Mower decks that hang on swinging arms need a lever to turn them. This one takes an actuator's push, carries a front corner of the deck and passes the motion to a rear arm. Positions are from its pivot, with the deck at a middle height.

- Pivot: M12 bolt, which clamps the lever on the end of a 20 mm sleeve.
- Actuator and link: one M8 bolt, 55 mm away, 12.4 degrees forward of upright.
- Cross tube, 22 mm outside, welded in: on the same line, 107 mm away.
- Deck pin: M8, 172.3 mm back and 80 mm down.
- Swing: 42 degrees down and 11 degrees up from there.
- Worst load: a knock of 800 N along the machine at the deck pin, when that hangs 175 mm below the pivot. The actuator's 2,600 N is shared with a second lever on the same tube.
- Wet grass; 800 a year.

All four points lie in one plane, so a flat plate can be the whole lever. I cut it by laser from 5 mm S235, which also takes the tube's weld.

The knock decides the section. 800 N × 175 mm is 140 N m at the pivot. There the arm is 36 mm deep with a 12.4 mm hole, a section modulus of about 1,036 mm³, so the stress is 135 MPa against a yield of 235. Towards the deck pin the moment falls, and the arm tapers to 24 mm.

The upright part keeps nearly its full width, 36 to 34 mm, because the actuator's force enters halfway and the tube's twist enters at the top. The tube passes through a 22.3 mm hole, which locates it for welding. The M8 holes are only 8.4 mm, as the bolts are clamped and don't turn in the plate. Paint is kept off the faces under the bolts, so that the clamp doesn't settle.

The model, in FreeCAD:

```python
"""Front crank."""

import math
import FreeCAD as App
import Part
from FreeCAD import Vector

CLEAR = {3: 3.4, 4: 4.5, 5: 5.5, 6: 6.6, 8: 9, 10: 11, 12: 13, 20: 20.6}  # clearance holes
LEVER_T, LEVER_R, LEVER_L, LEVER_PIN, LEVER_LEAN = 5, 17, 107, 55, 12.4
ARM_L, ARM_R, ARM_DROP = 190, 12, 80
PIN_BOLT_HOLE = 8.4
TUBE_D = 22
PIN_DX, PIN_DZ = LEVER_PIN * math.sin(math.radians(LEVER_LEAN)), LEVER_PIN * math.cos(math.radians(LEVER_LEAN))
TOP_DX, TOP_DZ = PIN_DX * LEVER_L / LEVER_PIN, PIN_DZ * LEVER_L / LEVER_PIN
ARM_DX = math.sqrt(ARM_L**2 - ARM_DROP**2)


def loop_angles(wheels):
    """For wheels (x, y, r) in anticlockwise order: the outward direction of each straight run of a band round them."""
    pairs = zip(wheels, wheels[1:] + wheels[:1])
    return [math.atan2(b[1] - a[1], b[0] - a[0]) - math.acos((a[2] - b[2]) / math.dist(a[:2], b[:2])) for a, b in pairs]


def on_wheel(wheel, angle):
    return Vector(wheel[0] + wheel[2] * math.cos(angle), wheel[1] + wheel[2] * math.sin(angle), 0)


def loop(wheels):
    """What a taut band round the wheels encloses."""
    angles = loop_angles(wheels)
    edges = []
    for k, wheel in enumerate(wheels):
        wrap = (angles[k] - angles[k - 1]) % math.tau
        edges.append(Part.Arc(*[on_wheel(wheel, angles[k - 1] + wrap * f) for f in (0, 0.5, 1)]).toShape())
        edges.append(Part.makeLine(on_wheel(wheel, angles[k]), on_wheel(wheels[(k + 1) % len(wheels)], angles[k])))
    return Part.Face(Part.Wire(edges))


def drilled(places, d):
    """Round holes through the plate, for the caller to cut."""
    return [Part.makeCylinder(d / 2, LEVER_T + 2, Vector(x, y, -1)) for x, y in places]


lever = loop([(0, 0, LEVER_R + 1), (TOP_DX, TOP_DZ, LEVER_R)]).extrude(Vector(0, 0, LEVER_T))
arm = loop([(0, 0, LEVER_R + 1), (-ARM_DX, -ARM_DROP, ARM_R)]).extrude(Vector(0, 0, LEVER_T))
piece = lever.fuse(arm).removeSplitter()

holes = drilled([(PIN_DX, PIN_DZ), (-ARM_DX, -ARM_DROP)], PIN_BOLT_HOLE)
holes += drilled([(TOP_DX, TOP_DZ)], TUBE_D + 0.3)
holes += drilled([(0, 0)], CLEAR[12] - 0.6)
for hole in holes:
    piece = piece.cut(hole)

result = piece
Part.show(result)
```
